- Carries the front idler's axle of a rubber track and slides to tension it.
- Datum: the axle's centre with the track taut; distances in mm, forward positive.
- Axle: 25.04 diameter, lying across, held fast without play.
- Side walls: two plates, inner faces 60 apart.
- Guides: flat bars above and below, faces 20.2 from the axle's centre, from -50 to +10.
- Tensioning: an M12 screw on the centreline pushes from behind, its tip at -34. A nut on the screw ends at -73. Turning the screw moves the block 20 back or 10 forward.
- Force: 1.9 kN from a recoil spring behind the screw, 5.1 kN when a stone compresses it fully.
- Wet grit and salt, down to -25 °C; moved by spanner a few times a season.
- Yearly need: 40.

The block must slide between four flat faces and take a thread and a press fit. Bright flat bar in C45 steel already has good faces for the guides above and below, so it is sawn, then tapped and reamed. Zinc plating with a black passivation protects it.

It is 40 mm high and 59.4 wide. That leaves 0.2 mm at each guide bar and 0.3 at each wall. The bore is 25 mm for the 25.04 axle, a press fit. At 5.1 kN the axle bears on it with 5,100 / (25 x 59.4) = 3.4 MPa.

The screw lies in line with the axle, so its push doesn't tilt the block. Behind the axle the block is 53 mm long: drawn back by 20, it just reaches the nut. The thread runs through to the bore, 40.5 mm, and the screw's tip then still stops 1.5 mm short of the axle. Fully forward, 9 mm of thread remain engaged, enough for a screw that only pushes.

CAD program (CadQuery, mm):

```python
"""Idler block. x runs forward and z along the axle, which is pressed in; the tension screw pushes from behind, in line with it."""

import cadquery as cq

THICK_PLATE = 8
IDLER_Y = 1193
SLACK = 20
SPRING_L = 57
LUG_Y = 1044
SEAT_T = 5
TENSION_NUT_H = 6
SPRING_Y = LUG_Y + THICK_PLATE
SEAT_Y = SPRING_Y + SPRING_L
BLOCK_L, BLOCK_H, BLOCK_W, BLOCK_BORE = 75, 40, 59.4, 25
BLOCK_TAIL = IDLER_Y - (SEAT_Y + SEAT_T + TENSION_NUT_H + SLACK)

block = (
    cq.Workplane("XY")
    .moveTo(BLOCK_L / 2 - BLOCK_TAIL, 0)
    .rect(BLOCK_L, BLOCK_H)
    .moveTo(0, 0)
    .circle(BLOCK_BORE / 2)
    .extrude(BLOCK_W / 2, both=True)
    .cut(cq.Workplane("YZ").circle(6).extrude(-BLOCK_TAIL))
)

result = block
```
